The front top of a prosthetic knee needs a cover that the wearer can kneel on. Take the centre of the knee axis as datum.

The cover sits on the frame's flat top rim, 18.5 mm above the axis. The rim is 71 mm wide and reaches 41 mm forward, with a rounded front. It is only the end of a 2 mm wall round an open hollow; 7 mm ahead of the axis the wall is 3.5 mm thick. Behind the cover turns the joint's head; its front, 38 mm wide, sweeps a radius of 26.4 mm about the axis and must never touch. Farther out than 24 mm from the middle, a tilted coupling above can dip to 26 mm over the axis.

Kneeling may put 670 N on it, on hard floors. It also sees rain and clothing, which it mustn't snag. 4,000 are needed yearly.

The pad bridges an open hollow, so it must be stiff as well as tough. It is milled from aluminium 6061-T6; a ball cutter reaches the whole curved shape from above, and 4,000 a year need no mould. Tumbling rounds its edges, and anodising guards it from rain.

The cover is a solid crescent, 5 mm high. Its top is then 23.5 mm over the axis, 2.5 below the lowest position of the coupling. The foot follows the rim, 70 mm wide and 40 forward. The sides lean in by 1 mm at half height and 4 at the top, so cloth slides over them.

The inner edge is an arc of 27 mm radius, seen from above. At the head's corners, 19 mm from the middle, it lies 19.2 mm forward. At seat height the head reaches √(26.4² - 18.5²) = 18.8 mm, so it passes with 0.4 mm to spare. The arc opens by 0.5 mm toward the top, away from the head.

The two ends stop 7 mm ahead of the axis and slope forward. They are about 9 mm wide, but only 3 mm of that rests on the frame for the bond, and round the front it is 1.2 mm.

In kneeling, the leg rests on knee and toes. The shoe's tip lies 182 mm ahead of the axis and 467 below it, so the floor lies at atan((182 - 41) / (467 + 18.5)) = 16° to the shin. It meets the frame's rim, which takes the 670 N; its paint will scuff. The cover's foot stands about 0.8 mm behind the rim there, and its side stays 0.6 mm off the floor. Flush with the rim, the hard side would land first and put the load on its bond. The flat top's outer edge stays 4.8 × cos 16° - 5 × sin 16° = 3.2 mm off the floor, and the rest of it more.

A stone under that flat top is another matter. The top lies wholly over the hollow, in its middle 32 mm ahead of the axis, while the wall stands 40 ahead and the ends bear 10 ahead. Of 670 N there, the ends take 670 × 8 / 30 = 179 N, or 89 each, and bend the middle with 89 × 33.5 = 3,000 N mm. In a section of about 11.5 x 5 mm that is 63 MPa. TPU stretches to twice its length at about 10, and would fold into the hollow, towards the head. The aluminium yields at 240.

It also sags little. The ends give 89 × 33.5³ / (3 × 70,000 × 120) = 0.13 mm by bending, and about 0.3 with the twist, over the 30 mm from the wall to the ends. At the head's corners, 21 mm behind the wall, the cover sinks by 0.3 × 21 / 30 = 0.2 mm. It would meet the head at 18.5 - √(26.4² - 19.2²) = 0.4. Glass-filled nylon could be moulded, but is about twelve times less stiff and would touch.

A stone against the front pushes the cover back instead, with up to 670 N. Its bond of about 160 mm² then bears 4 MPa, and toughened epoxy holds 15 between clean metals. The frame's designer is asked to keep paint off the rim under the cover.

A loose cover could still reach the head, so the wearer's instructions must say not to walk on with a bent or loose one.

The model, in FreeCAD:

```python
"""Head cover. The kneeling pad that closes the frame in front of the head.
z = 0 is its foot on the rim, 18.5 mm above the knee axis; x runs to the rear."""

import math
import FreeCAD as App
import Part
from FreeCAD import Vector

FRAME_ROWS = [(-256, 21, -21, 30, (2.2, 2), 0, 10, 28, 0.8), (-232, 22, -24, 31, (2.2, 2.1), 0, 11.5, 29, 1.2), (-212, 24.5, -27.5, 34, (2.2, 2.3), 1, 12.5, 31.5, 1.6),
              (-181, 30, -32, 44, (2.3, 2.6), 4, 13.5, 40, 2.2), (-150, 34, -37, 53, (2.6, 2.9), 6, 13, 48, 3.2), (-115, 36, -40.5, 58.5, (2.8, 3.1), 6, 10, 53, 4.2),
              (-80, 36, -42, 59, (2.8, 3.2), 2, 5, 53, 3.7), (-48, 35.3, -42.5, 55, (2.5, 3.2), -3, -2, 49, 1.4), (-38, 36.2, -44.5, 54, (2.4, 3.2), -3, -4, 48, 0.7),
              (-27, 37.5, -47, 53, (2.2, 3.2), -2, -7, 47, 0.1), (-15, 37.5, -47, 53, (2, 3.1), 0, -8, 47, 0), (2, 37.5, -45, 52, (2, 3), 0, -8, 46, 0), (22, 35, -40, 50, (2, 3), 0, -8, 44, 0)]
COVER_H, COVER_CLEAR_R, COVER_END_X = 5, 27, -7


def spline(points, start, end):
    """A cubic spline through the points at parameters 0, 1, 2..., with these end derivatives."""
    last = len(points) - 1
    poles = [points[0], points[0] + start * (1 / 3), *points[1:-1], points[-1] - end * (1 / 3), points[-1]]
    # The inner poles solve a small banded system, which settles quickly by repeated sweeps
    for _ in range(60):
        for i in range(1, last):
            before = 3 if i == 1 else 2
            after = 3 if i == last - 1 else 2
            poles[i + 1] = (points[i] * 12 - poles[i] * before - poles[i + 2] * after) * (1 / (12 - before - after))
    curve = Part.BSplineCurve()
    curve.buildFromPolesMultsKnots(poles, [4] + [1] * (last - 1) + [4], [float(k) for k in range(last + 1)], False, 3)
    return curve.toShape()


def outline(x, y0, y1, z0, z1, above, below, mid):
    """A sculpted body's section at x: two half superellipses that meet on the widest line."""
    y, half, edges = (y0 + y1) / 2, (y1 - y0) / 2, []
    for high, power in ((z1 - mid, above), (z0 - mid, below)):
        turns = [k * math.pi / 400 for k in range(401)]
        rise = [abs(math.sin(t)) ** (2 / power) if 0 < k < 400 else 0 for k, t in enumerate(turns)]
        fine = [Vector(x, y + half * math.copysign(abs(math.cos(t)) ** (2 / power), math.cos(t)), mid + high * r) for t, r in zip(turns, rise)]
        run = [0]
        for a, b in zip(fine, fine[1:]):
            run.append(run[-1] + (b - a).Length)
        points = [fine[0]]
        for k in range(1, 12):
            s = run[-1] * k / 12
            i = max(j for j in range(400) if run[j] <= s)
            points.append(fine[i] + (fine[i + 1] - fine[i]) * ((s - run[i]) / (run[i + 1] - run[i])))
        points.append(fine[-1])
        way = Vector(0, 0, math.copysign(run[-1] / 12, high))
        edges.append(spline(points, way, way * -1))
    return Part.Wire(edges)


_, half, front, _, (_, n), *_ = FRAME_ROWS[-1]


# Of aluminium, to bridge the hollow. Its foot stands behind the frame's rim in front, so the rim lands first
def rim(z, inset):
    section = outline(z, inset - half, half - inset, front + inset, 20, 2, n, 0)
    return section.rotated(Vector(0, 0, 0), Vector(1, 0, 1), 180)


cover = Part.makeLoft([rim(0, 0), rim(COVER_H / 2, 1), rim(COVER_H, 4)], True)
cover = cover.cut(Part.makeCone(COVER_CLEAR_R, COVER_CLEAR_R + 0.5, COVER_H))

low, high = -COVER_H, 2 * COVER_H
behind = Part.Face(Part.makePolygon([
    Vector(COVER_END_X - 0.6 * low, -50, low),
    Vector(50, -50, low),
    Vector(50, -50, high),
    Vector(COVER_END_X - 0.6 * high, -50, high),
    Vector(COVER_END_X - 0.6 * low, -50, low),
])).extrude(Vector(0, 100, 0))
cover = cover.cut(behind)

result = cover
Part.show(result)
```
